A hospital transport robot looks ahead through a horizontal slot, 28 mm high, round its nose. This plate lines the slot, once above and once below, so 150 robots need 300 plates a year. Take the scanner's vertical axis as datum. The skin's inner face lies 105.5 mm ahead and 358.5 mm to each side, with 35° facets that start 199.5 mm off centre. Its corners are rounded inside, to 38.5 mm where the facets start and 88.5 mm where they end. These sizes hold at the slot's edges: from there the front leans back, by 8.6° going up and 5.2° going down. Behind, the plate meets a cross wall 93 mm back between two webs, whose outer faces are at ±152.5 mm, and a bulkhead 265 mm back outside them. The 84 mm scanner head hangs through the upper plate. The scanner weighs 1.1 kg, and its two brackets are screwed down with M5 at 78 mm to each side, 25 mm ahead and behind, with no access from below.

The plate has to close the slot against the chassis and carry a light scanner. I cut it flat from 3 mm S235, which welds to the webs and bulkhead and is powder coated with them.

Its outline follows the skin 1 mm inside at the slot's edges. The skin leans back, so over the plate's 3 mm the gap in front narrows to 0.5 mm at the upper plate and 0.7 mm at the lower. The skin can be fitted afterwards without rubbing only while chassis and skin together stray by less than that. At the rear a cut-out 305.2 mm wide clears the webs by 0.1 mm a side and ends at the cross wall. The two wings outside it run on to the bulkhead.

The 88 mm hole leaves 2 mm round the scanner head. Four 6.4 mm holes take pressed-in M5 nuts, since nobody can hold a loose nut in the slot. Only the upper plate needs the nuts and the head's hole. Two plates alike would leave one piece to stock, but the lower one wouldn't close the slot: its 88 mm hole and four 6.4 mm holes would let dirt and cleaning water through the slot's floor into the chassis. So the lower plate has the same outline without any holes; the scanner head ends 1 mm above it. That makes two pieces to stock, 150 of each a year. The program draws both, and ends in the upper one.

The part in build123d (millimetres):

```python
"""Slot plates, upper and lower. They line the scanner's slot; the result is the upper one.

The origin lies 390 behind the scanner's axis, on each plate's underside; -y points ahead.
"""

import math
from build123d import *

LEFT, RIGHT = SIDES = (1, -1)
CLINCH_HOLE = {3: 4.2, 5: 6.4, 6: 8.7}
SKIN, PANEL, RIB = 1.5, 2, 3  # sheet thicknesses
BASE_HALF, BASE_TOP, SKIRT = 360, 383, 38
SKIN_TOP = BASE_TOP - PANEL
NOSE_TOP = -471
NOSE_SLOT = -497
NOSE_SKIRT = -484
FACET_X, FACET_ANGLE = 200, 35
FLANK_R = 90
NOSE_R = 40
SLOT_LOW = 182
SLOT_HIGH = 210
WEB_T = 5
BAY = 120  # half length of the drive bay
WEB_X = 150
SLOT_BACK = -297
SCANNER_Y = -390
SCANNER_HEAD = 84
SCANNER_FOOT_X = 78
SCANNER_SCREW = 25


def tan(degrees):
    return math.tan(math.radians(degrees))


def grid_of(across, along, centre=(0, 0)):
    return [(centre[0] + s * across / 2, centre[1] + t * along / 2) for s in SIDES for t in SIDES]


def mirrored(corners):
    """The corners of one half, followed by those of the other."""
    return [*corners, *[(-u, *rest) for u, *rest in reversed(corners) if u]]


def outline(corners):
    """A closed outline. A third number rounds that corner, or chamfers it if it is negative."""
    with BuildSketch() as sketch:
        Polygon(*[tuple(c[:2]) for c in corners], align=None)
        for u, v, size in (c for c in corners if len(c) > 2):
            corner = sketch.vertices().sort_by_distance((u, v, 0))[0]
            fillet(corner, size) if size > 0 else chamfer(corner, -size)
    return sketch.sketch


def holes(d, points):
    """Round holes in the open sketch."""
    with Locations(*points):
        Circle(d / 2, mode=Mode.SUBTRACT)


def nose_at(z):
    """The y of the base's front face at that height."""
    if z > SLOT_HIGH:
        return NOSE_SLOT + (NOSE_TOP - NOSE_SLOT) * (z - SLOT_HIGH) / (SKIN_TOP - SLOT_HIGH)
    return NOSE_SLOT + (NOSE_SKIRT - NOSE_SLOT) * max(SLOT_LOW - z, 0) / (SLOT_LOW - SKIRT)


def end_corners(face, inset, flank_r, face_r):
    """The left half of the base's front or rear end in plan, from the face to the flank, set in from the skin."""
    way, x, flank = math.copysign(1, face), FACET_X - inset * tan(FACET_ANGLE / 2), BASE_HALF - inset
    y = face - way * inset
    return [(x, y, max(face_r - inset, 5)), (flank, y - way * (flank - x) * tan(FACET_ANGLE), max(flank_r - inset, 5))]


def nose(z, inset, end=None):
    """The front end in plan at that height, from flank to flank, which run back to end."""
    half = end_corners(nose_at(z), inset, FLANK_R + 2 * bool(inset), NOSE_R) + [(BASE_HALF - inset, end)] * (end is not None)
    return mirrored(half[::-1])[::-1]


def flat(corners, t, *drilled):
    """A flat piece on z = 0 with holes, given as (diameter, points)."""
    with BuildPart() as plate:
        with BuildSketch():
            add(outline(corners))
            for d, points in drilled:
                holes(d, points)
        extrude(amount=t)
    return plate.part


def scanner_screws():
    return grid_of(2 * SCANNER_FOOT_X, 2 * SCANNER_SCREW, (0, SCANNER_Y))


end, notch = -BAY - WEB_T, WEB_X + WEB_T / 2 + 0.1

corners = nose(SLOT_LOW, SKIN + 1, end) + mirrored([(notch, end), (notch, SLOT_BACK)])

lower = flat(corners, RIB)  # without holes, since it is the slot's floor
upper = flat(corners, RIB, (SCANNER_HEAD + 4, [(0, SCANNER_Y)]), (CLINCH_HOLE[5], scanner_screws()))

result = upper  # lower is a piece of its own
```
